Small part, large number: 10,000 a year. It sits under a flexible foil on a control panel and passes a finger's push, up to 20 N, to a switch on the circuit board behind.

Heights run inwards from the underside of the foil's raised field, which is flat over 15 mm diameter. The part lies in a round well, 15.6 mm across at its mouth and tapering slightly, whose floor is 2 mm down. A 3.4 mm hole goes through the floor's centre. The switch's button is on the same axis, with its top at 4 mm. It clicks within 0.2 mm and springs back. The part must not hold the switch pressed at rest, and the switch, not the well's floor, has to end the stroke. Indoors, behind the seal, near mains electronics.

The part is a button with a pin, moulded in one piece from PC-ABS V0, which is flame retardant as the electronics nearby require.

The disc is 14.5 mm across, so it fills the raised field and still has over 0.5 mm of play in the well. It is 1.2 mm thick, which leaves 0.8 mm to the floor. The stroke is 0.4 mm, so the switch always stops it first.

The pin is 3 mm thick and ends 3.8 mm below the foil. That leaves 0.2 mm to the button: the switch is free at rest, and play plus click make up the stroke. With 0.2 mm of clearance all round, the hole in the floor guides the pin, not the well's wall. At 20 N its 2.9 mm end sees 3 MPa.

Disc and pin have 1° of draft, so a plain two-plate mould does it. The gate is on the rim, out of the way of both working faces.

CAD program (CadQuery, mm):

```python
"""Round key. Lies in its well under an emboss and carries the finger's push to the switch, which springs it back."""

import math

import cadquery as cq

BEZEL_H = 10
BEZEL_WALL = 2.5
EMBOSS = 0.5
FACE_Z = BEZEL_H - 1
FACE_BACK = FACE_Z - BEZEL_WALL
KEY_D = 15
BOARD_GAP = 6
BOARD_TOP = FACE_BACK - BOARD_GAP
KEY_T = 1.2
KEY_PIN = 3
KEY_H = FACE_Z + EMBOSS - BOARD_TOP - 5.2

top = KEY_D
top_r = top / 2 - 0.25
pin_r = KEY_PIN / 2
draft = math.tan(math.radians(1))

# Half section: the cap narrows upward, the pin narrows downward
key = (
    cq.Workplane("XZ")
    .polyline([
        (0, 0),
        (top_r - KEY_T * draft, 0),
        (top_r, -KEY_T),
        (pin_r, -KEY_T),
        (pin_r - (KEY_H - KEY_T) * draft, -KEY_H),
        (0, -KEY_H),
    ])
    .close()
    .revolve(360, (0, 0, 0), (0, 1, 0))
)

result = key
```
